Front frame of a plug-in converter, carrying its hinged grille-handle. Datum: right edge (across), case underside (up), case front plane (forward).

- At most 105 x 41 and 12 forward; its rim stops against the shelf's guides at the case's corners.
- Steel plate behind, 1 thick, with 2 mm screws at 6.5 across, 9.4 and 31.4 up; 83 across, 5.8 and 35 up.
- Upright hinge pin 2 x 14, 6.2 across, 6.6 forward; handle knuckle 8.4 high, reaching 3.2 forward of the pin. The pin takes 100 N forward. The handle must stop at 90 degrees.
- Shut, the handle covers 79 x 30, centred 50.5 across, 20.4 up; air passes through it.
- A lock button, 5.5 x 4, at 6.7 across, 35.8 up, slides 4 to the left. Its slider runs behind the frame's front, underside 35.6 up, against a spring 3 x 14 that lies from 53 to 67 across, 36.75 up.
- A kick spring, a leaf 0.46 thick, throws the unlocked handle out. The screw at 83 across, 5.8 up clamps it between plate and frame.
- Light pipes 2.2 square at 98 across; 12.9, 20.4 and 27.9 up.
- Both covers, 0.76 thick, have windows 2.8 x 6, 61.5 across, 4 behind the plane.
- Flame-retardant; 200,000 a year.

So many interfaces in one shallow frame call for injection moulding. I use flame-retardant PA6-GF30, because the hinge load and the handle's stop both bear on the plastic. The shell is 5.5 deep with walls of 1.4 to 1.5 mm and rounded inside corners.

A hood rises to 9.8 forward round the knuckle. Its cheeks hold the pin over 2.65 mm each, so 100 N gives 100 / (5.3 x 2) = 9 MPa. The pin's hole is blind at the top, with a 2.3 mm lead-in from below. A bevel on the hood's end wall stops the handle, and two ribs brace the hood from behind.

Four 4.4 mm bosses with 1.7 pilots take thread-forming screws through the plate. Two hooks carry square barbs, and the covers' windows drop over them from above and below. Barbs and pin hole need slides in the mould; everything else opens front to back.

The model, in FreeCAD:

```python
"""Bezel."""

import math

import FreeCAD as App
import Part
from FreeCAD import Vector

WIDTH = 105
HEIGHT = 40.8
MID_Y, MID_Z = WIDTH / 2, HEIGHT / 2
SIDE = 0.5  # the case lies this far inside the bezel
SHEET = 0.76
HOOK_X, HOOK_Y, HOOK_L, HOOK_W = 4, 61.5, 2.8, 6
BEZEL_T, BEZEL_H, WALL, DRAFT = 5.5, 41, 1.5, 1
COVE = WALL / 2  # rounds the bezel's inside corners
FACE, INNER = -BEZEL_T, WALL - BEZEL_T
BOSSES = [(y, MID_Z + k * h) for y, h in ((6.5, 11), (83, 14.6)) for k in (1, -1)]
BOSS_D = 4.4
PILOT_D = 1.7
PILOT_L = 4.5
HOOK_T = 1.7
NICK_L, NICK_W, NICK_H = 3, 2, 0.4  # a notch marks the middle of the bezel's top
BRACE_Z, BRACE_L, BRACE_T = 12, 17.5, 1.2  # ribs behind the hood
LAMP_Y = 98
LAMP_Z = [MID_Z + k * 7.5 for k in (-1, 0, 1)]
PIPE = 2.2
PIVOT = Vector(-6.6, 6.2, 0)
PIN_D, PIN_L, KNUCKLE_R, KNUCKLE_W, HOOD_W, HOOD_TOP, HOOD_L, HOOD_H = 2, 14, 2.7, 8.4, 19, (7.5, 13), 10.4, 3.2
PIN_LEAD = 2.3  # guides the pin into its blind hole
DOOR_Y = 50.5
DOOR_L = 79
DOOR_W = 30
DOOR_RIM = 1.2
PLAY = 0.15
GUIDES = (22, 32)
KNOB_Y = 6.7
KNOB_Z = 35.8
KNOB_L = 5.5
KNOB_W = 4
SLIDE = 4
BAR_Z = 35.6
BAR_END = 53
SPRING_D = 3
SPRING_L = 14
SPRING_Z = 36.75
KICK_T = 0.46

X_AXIS = Vector(1, 0, 0)


def rounded(x, y, length, width, radius):
    """The outline of a rounded rectangle centred on MID_Z, from low y."""
    near, far = y + radius, y + length - radius
    low, high = MID_Z - width / 2 + radius, MID_Z + width / 2 - radius
    arcs = []
    for cy, cz, start in ((near, low, 180), (far, low, 270), (far, high, 0), (near, high, 90)):
        angles = [math.radians(start + turn) for turn in (0, 45, 90)]
        arcs.append([Vector(x, cy + radius * math.cos(a), cz + radius * math.sin(a)) for a in angles])
    edges = []
    for arc, following in zip(arcs, arcs[1:] + arcs[:1]):
        edges.append(Part.Arc(*arc).toShape())
        edges.append(Part.LineSegment(arc[2], following[0]).toShape())
    return Part.Wire(edges)


def lofted(*sections):
    """Loft rounded rectangles centred on MID_Z, each given as (x, low y, length, width, radius)."""
    return Part.makeLoft([rounded(*section) for section in sections], True, True)


def drafted(x, y, length, width, radius, depth, draft):
    """A rounded block that runs depth along x and narrows by the draft angle."""
    d = abs(depth) * math.tan(math.radians(draft))
    return lofted((x, y, length, width, radius), (x + depth, y + d, length - 2 * d, width - 2 * d, radius - d))


def edges_at(shape, x):
    """The edges that lie in the plane at x."""
    return [e for e in shape.Edges if abs(e.BoundBox.XMin - x) < 0.001 and abs(e.BoundBox.XMax - x) < 0.001]


def opening(y, z, length, width):
    """A block through the front wall, centred on y and z."""
    return Part.makeBox(WALL, length, width, Vector(FACE, y - length / 2, z - width / 2))


def rib(y, z, length, width, depth, draft):
    """A block centred on y and z that rises from the front wall and narrows by the draft angle."""
    outlines = []
    for rise in (0, depth):
        d = rise * math.tan(math.radians(draft))
        a, b = length / 2 - d, width / 2 - d
        corners = [(-a, -b), (a, -b), (a, b), (-a, b), (-a, -b)]
        outlines.append(Part.makePolygon([Vector(INNER + rise, y + u, z + v) for u, v in corners]))
    return Part.makeLoft(outlines, True, True)


def nick():
    return Part.makeBox(
        NICK_L, NICK_W, NICK_H, Vector(-NICK_L, MID_Y - NICK_W / 2, MID_Z + BEZEL_H / 2 - NICK_H)
    )


def pin_hole():
    pin_z = MID_Z - PIN_L / 2
    pin = Part.makeCylinder(PIN_D / 2, PIN_L, Vector(PIVOT.x, PIVOT.y, pin_z))
    lead = Part.makeCone(PIN_LEAD / 2, PIN_D / 2, 0.3, Vector(PIVOT.x, PIVOT.y, pin_z - 0.3))
    entry = Part.makeCylinder(
        PIN_LEAD / 2, HEIGHT - PIN_L / 2 - 0.3, Vector(PIVOT.x, PIVOT.y, MID_Z - HEIGHT)
    )
    return pin.fuse(lead).fuse(entry)


bezel = drafted(0, 0, WIDTH, BEZEL_H, 1, -BEZEL_T, DRAFT)
bezel = bezel.makeChamfer(0.3, edges_at(bezel, FACE))
cavity = drafted(0, WALL - 0.1, WIDTH - 2 * WALL + 0.2, BEZEL_H - 2 * WALL + 0.2, 1, INNER, DRAFT)
cavity = cavity.makeFillet(COVE, edges_at(cavity, INNER))
bezel = bezel.cut(cavity).cut(nick())

# the hood carries the handle's pin
hood = lofted(*[
    (x, SIDE - 0.03 * (x - FACE), length, width, 0.6)
    for x, length, width in ((FACE + 0.3, HOOD_L, HOOD_W), (PIVOT.x - HOOD_H, *HOOD_TOP))
])
knuckle = drafted(FACE, PIVOT.y - KNUCKLE_R, HOOD_L, KNUCKLE_W + 2 * PLAY, COVE, FACE, -DRAFT / 2)
# the handle's stop: a bevel on the end wall, in line with the pin
stop = lofted(*[
    (PIVOT.x - reach, PIVOT.y - reach, HOOD_L, KNUCKLE_W + 2 * PLAY, COVE)
    for reach in (KNUCKLE_R - PLAY, HOOD_H)
])
bezel = bezel.fuse(hood).cut(knuckle).cut(stop).cut(pin_hole())

# openings in the front
air_r = DOOR_W / 2 - DOOR_RIM
near, far = DOOR_Y - (DOOR_L - DOOR_W) / 2, DOOR_Y + (DOOR_L - DOOR_W) / 2
low, high = MID_Z - air_r, MID_Z + air_r
air = Part.Face(Part.Wire([
    Part.LineSegment(Vector(FACE, near, low), Vector(FACE, far, low)).toShape(),
    Part.Arc(Vector(FACE, far, low), Vector(FACE, far + air_r, MID_Z), Vector(FACE, far, high)).toShape(),
    Part.LineSegment(Vector(FACE, far, high), Vector(FACE, near, high)).toShape(),
    Part.Arc(Vector(FACE, near, high), Vector(FACE, near - air_r, MID_Z), Vector(FACE, near, low)).toShape(),
])).extrude(Vector(WALL, 0, 0))
handle = Part.Face(
    rounded(FACE, PIVOT.y - KNUCKLE_R, 2 * HOOD_L, KNUCKLE_W + 2 * PLAY, COVE)
).extrude(Vector(WALL, 0, 0))
knob = opening(KNOB_Y + SLIDE / 2, KNOB_Z, KNOB_L + SLIDE, KNOB_W + 2 * PLAY)
bezel = bezel.cut(air).cut(handle).cut(knob)
for z in LAMP_Z:
    bezel = bezel.cut(opening(LAMP_Y, z, PIPE + 2 * PLAY, PIPE + 2 * PLAY))

# the slider's guides, and the bed and seat of its spring
for y in GUIDES:
    bezel = bezel.fuse(rib(y, BAR_Z - PLAY - 0.5, 6, 1, -INNER - 0.6, DRAFT / 2))
seat_y = BAR_END + SPRING_L
bed_z = SPRING_Z - SPRING_D / 2 - PLAY / 2 - 0.9
bed_l = SPRING_L - SLIDE - 1
bed = rib(seat_y + (WALL - bed_l) / 2, bed_z + 0.45, bed_l + WALL, 0.9, -INNER - 0.6, DRAFT / 2)
seat = rib(
    seat_y + WALL / 2, bed_z + (SPRING_D + 2.4) / 2, WALL, SPRING_D + 2.4, -INNER - 0.6, DRAFT / 2
)
bezel = bezel.fuse(bed.fuse(seat))

# bosses and braces widen towards the front
spread = -INNER * math.tan(math.radians(DRAFT))
for y, z in BOSSES:
    boss = Part.makeCone(BOSS_D / 2 + spread, BOSS_D / 2, -INNER, Vector(INNER, y, z), X_AXIS)
    # turned so that the cone's seam is buried in the brace
    boss.rotate(Vector(INNER, y, z), X_AXIS, math.copysign(27, z - MID_Z) - 90)
    bezel = bezel.fuse(boss)
for k in (-1, 1):
    bezel = bezel.fuse(rib(
        WALL / 2 + BRACE_L / 2, MID_Z + k * BRACE_Z, BRACE_L + 2 * spread, BRACE_T + 2 * spread, -INNER, DRAFT
    ))

pilot_end = PILOT_D / 2 - PILOT_L * math.tan(math.radians(DRAFT / 2))
for y, z in BOSSES:
    bezel = bezel.cut(Part.makeCone(PILOT_D / 2, pilot_end, PILOT_L, Vector(0, y, z), Vector(-1, 0, 0)))

# the kick spring lies on this boss
bezel = bezel.cut(Part.makeCylinder(BOSS_D / 2 + 0.2, KICK_T, Vector(-KICK_T, *BOSSES[-1]), X_AXIS))

for side in (-1, 1):  # hooks: the covers' windows drop over their barbs
    hook = rib(
        HOOK_Y,
        MID_Z + side * (MID_Z - SHEET - HOOK_T / 2),
        HOOK_W - PLAY,
        HOOK_T,
        HOOK_X + HOOK_L / 2 - 2 * PLAY - INNER,
        DRAFT / 2,
    )
    barb_l, barb_w, barb_h = HOOK_L - 4 * PLAY, HOOK_W - 4 * PLAY, 2 * SHEET - PLAY
    barb = Part.makeBox(
        barb_l,
        barb_w,
        barb_h,
        Vector(HOOK_X - barb_l / 2, HOOK_Y - barb_w / 2, MID_Z + side * (MID_Z - SHEET) - barb_h / 2),
    )
    bezel = bezel.fuse(hook).fuse(barb)

result = bezel.removeSplitter()
Part.show(result)
```
